Design the soft part of a vacuum pad that grips polished stone. At 65 kPa it must pull at least 2.74 kN. It must leave no black marks and stay soft outdoors in winter.

It sits on an aluminium disc 182 mm across and 10 mm thick. Take the disc's back as zero. The back edge has a rebate, 3 mm deep, down to 170 mm across. A cast bracket, 180 mm across, is then screwed down on the disc's back. Air leaves through an 8 mm hole in the disc, 55 mm off centre, and a sintered screen of 14 x 2 mm must sit at its mouth on the stone's side.

The slab also pushes sideways with up to 0.7 kN, and it must not rock on the seal. 4,000 a year.

The pull sets the seal: 2.74 kN at 65 kPa needs a circle of 232 mm, so the lip seals at 236 mm and the cup is 250 mm across.

Silicone without carbon black leaves no dark marks and stays soft in the cold. At 4,000 a year a press mould is justified, and the silicone cures directly onto the primed disc. It also wraps round the disc's edge into the rebate, where the bracket shuts it in, so the bond doesn't hold alone.

The lip stands 5 mm proud of three flat-topped rings, at radii of 36, 72 and 103 mm. When air is drawn, the lip folds back and the slab settles on the rings. They carry the pressing force, about 0.5 MPa at 75 kPa, and give the friction against sliding. Two 6 mm wide air ways cross all the rings, so that vacuum reaches the whole face. The screen presses into a 13.6 mm recess.

The part in OpenSCAD (millimetres):

```openscad
// Suction cup.

$fn = 360;
eps = 0.01;

PAD_D = 250;
DISC_D = 182;
DISC_T = 10;
DISC_REBATE = [170, 3];  // the rubber wraps round the disc's edge into it, and the bracket shuts it in
PAD_PORT = [0, 55];
PAD_PORT_D = 8;
RUBBER_FLOOR = 16;
RUBBER_RINGS = [36, 72, 103];
RUBBER_RIB = 5;
RUBBER_LIP = 26;
SEAL_D = 236;  // where the lip meets a slab that lies on the rings
SCREEN_D = 14;
SCREEN_T = 2;

// The section of a round piece, from its corners as [diameter, z].
module half_section(corners) {
    polygon([for (c = corners) [c[0] / 2, c[1]]]);
}

DISC_EDGE = [
    [DISC_D, -DISC_T],
    [DISC_D, -DISC_REBATE[1]],
    [DISC_REBATE[0], -DISC_REBATE[1]],
    [DISC_REBATE[0], 0]
];
RUBBER_BACK = [
    [DISC_D + 8, 0],
    [DISC_D + 18, -6],
    [SEAL_D - 6, -10],
    [PAD_D, 2.5 - RUBBER_LIP],
    [PAD_D, -RUBBER_LIP]
];
RUBBER_FACE = [
    [PAD_D - 4, -RUBBER_LIP],
    [SEAL_D, -RUBBER_FLOOR - RUBBER_RIB],
    [SEAL_D - 14, -RUBBER_FLOOR],
    [0, -RUBBER_FLOOR]
];

module rings() {
    difference() {
        for (r = RUBBER_RINGS)  // the slab lies on these
            rotate_extrude()
                half_section([
                    [2 * r - 8, -RUBBER_FLOOR + eps],
                    [2 * r - 8, -RUBBER_FLOOR],
                    [2 * r - 5, -RUBBER_FLOOR - RUBBER_RIB],
                    [2 * r + 5, -RUBBER_FLOOR - RUBBER_RIB],
                    [2 * r + 8, -RUBBER_FLOOR],
                    [2 * r + 8, -RUBBER_FLOOR + eps]
                ]);
        for (a = [30, -30])
            rotate([0, 0, a])
                cube([SEAL_D, 6, 2 * RUBBER_LIP], center = true);  // air ways
    }
}

module rubber() {
    difference() {
        union() {
            rings();
            rotate_extrude()
                half_section(concat([[0, -DISC_T]], DISC_EDGE, RUBBER_BACK, RUBBER_FACE));
        }
        translate([PAD_PORT[0], PAD_PORT[1], -RUBBER_FLOOR - eps]) {
            cylinder(d = SCREEN_D - 0.4, h = SCREEN_T + eps);
            cylinder(d = PAD_PORT_D, h = RUBBER_FLOOR + eps);
        }
    }
}

rubber();
```
